This piece is the middle of a mini servo's case: it spaces two plastic end pieces 10.7 mm apart and must draw 1.4 W from the motor. Measured from the middle of the cable end at the lower face, a 13 mm motor stands upright at x = 26.75 and a potentiometer, 9 mm long and 12.1 wide, hangs at x = 12.2. Four 1.6 mm screws pass through at x = 1.85 and 33.15, y = ±5.65. The end pieces are 35 × 15 mm with 0.8 mm corners; their corner keys are 0.7 mm high, with outer faces 0.85 mm in from the sides. A rubber cable neck, to be squeezed to 4.8 mm wide, reaches 1.5 mm above the lower face. The case passes a 35.5 × 15.5 mm frame opening. Output is 50,000 a year, at low cost.

Heat decides the material: aluminium 6063-T6 carries it to the outside far better than plastic. Everything inside runs straight through, so the shape is an extrusion, sawn to length and finished with a few cuts.

A C-shaped cradle wraps the motor. It is extruded at 12.7 mm and bored to 13.15, because an as-extruded bore would not hold an even gap. That leaves 0.075 mm a side for heat-conducting adhesive and a 0.925 mm wall beside the motor.

The screw channels are 1.8 mm wide and open into the larger rooms through 1 mm slits, so the die needs no separate 1.8 mm cores. The outer walls beside the potentiometer are 1 mm.

Both ends are rebated 0.8 mm deep, leaving a 0.8 mm rim. The keys enter with 0.05 mm play a side and 0.1 mm to spare in depth, so the outer rims close first. A notch 4.8 mm wide and 1.5 deep takes the cable neck.

The part in CadQuery (millimetres):

```python
"""Middle case. X runs from the cable end, Y from the middle, and Z up from the base of the servo, so the lower face is at Z = 3.9."""

import cadquery as cq

LENGTH, WIDTH, CORNER_R = 35, 15, 0.8
Z_MIDDLE = 3.9
Z_DECK = 14.6
WALL = 1.0
SCREW_INSET = 1.85
CLEAR_D = 1.8
RIM, REBATE_DEPTH, REBATE_R = 0.8, 0.8, 1.1
THROAT, HORN_Y = 1.0, 4.2  # slit of a screw channel, open side of the cradle
Z_LEAD = 4.2
NOTCH_W = 4.8
NOTCH_H = 2.4


class Teeth:
    """Involute spur teeth."""

    def __init__(self, module, count):
        self.module = module
        self.count = count

    @property
    def pitch_d(self):
        return self.module * self.count


MOTOR_PINION, FIRST_WHEEL = Teeth(0.3, 7), Teeth(0.3, 34)
THIRD_PINION, OUTPUT_WHEEL = Teeth(0.4, 11), Teeth(0.4, 31)
X_OUTPUT = 12.2
X_CENTRE = X_OUTPUT + (THIRD_PINION.pitch_d + OUTPUT_WHEEL.pitch_d) / 2
X_MOTOR = X_CENTRE + (MOTOR_PINION.pitch_d + FIRST_WHEEL.pitch_d) / 2
MOTOR_D = 13
GLUE_GAP = 0.15
SCREWS = [(x, side * (WIDTH / 2 - SCREW_INSET)) for x in (SCREW_INSET, LENGTH - SCREW_INSET) for side in (-1, 1)]
HEIGHT = Z_DECK - Z_MIDDLE


def level(z, x=0, y=0):
    return cq.Workplane("XY", origin=(x, y, z))


def case_block(z, height, inset=0, radius=CORNER_R):
    return (
        level(z, LENGTH / 2)
        .rect(LENGTH - 2 * inset, WIDTH - 2 * inset)
        .extrude(height)
        .edges("|Z")
        .fillet(radius)
    )


def corners(side, radius):
    """A square that reaches in from each corner of the case, with its inner corner rounded."""
    return (
        level(Z_MIDDLE, LENGTH / 2)
        .rarray(LENGTH, WIDTH, 2, 2)
        .rect(2 * side, 2 * side)
        .extrude(HEIGHT)
        .edges("|Z")
        .fillet(radius)
    )


def screw_channel(x, y):
    """A screw hole with a slit that opens it to the inside of the case."""
    inward = (45 if x < X_MOTOR else 100) * (1 if y < 0 else -1)
    slit = (
        level(Z_MIDDLE, x, y)
        .transformed(rotate=(0, 0, inward))
        .center(2.4 / 2, 0)
        .rect(2.4, THROAT)
        .extrude(HEIGHT)
    )
    return level(Z_MIDDLE, x, y).circle(CLEAR_D / 2).extrude(HEIGHT).union(slit)


# a room for the potentiometer
room = (
    case_block(Z_MIDDLE, HEIGHT, WALL)
    .cut(corners(SCREW_INSET + CLEAR_D / 2 + WALL, 1.5))
    .cut(level(Z_MIDDLE, X_MOTOR).circle(MOTOR_D / 2 + WALL).extrude(HEIGHT))
    .cut(level(Z_MIDDLE, X_MOTOR - 3 + LENGTH / 2).rect(LENGTH, WIDTH).extrude(HEIGHT))
)

# a C-shaped motor cradle
horn_length = LENGTH - WALL - X_MOTOR
cradle = (
    level(Z_MIDDLE, X_MOTOR)
    .circle((MOTOR_D + GLUE_GAP) / 2)
    .extrude(HEIGHT)
    .union(level(Z_MIDDLE, X_MOTOR + horn_length / 2).rect(horn_length, 2 * HORN_Y).extrude(HEIGHT))
)

case = case_block(Z_MIDDLE, HEIGHT).cut(room).cut(cradle)
for x, y in SCREWS:
    case = case.cut(screw_channel(x, y))

result = (
    case
    .cut(case_block(Z_MIDDLE, REBATE_DEPTH, RIM, REBATE_R))
    .cut(case_block(Z_DECK - REBATE_DEPTH, REBATE_DEPTH, RIM, REBATE_R))
    .cut(level(Z_LEAD).box(3 * WALL, NOTCH_W, NOTCH_H))
)
```
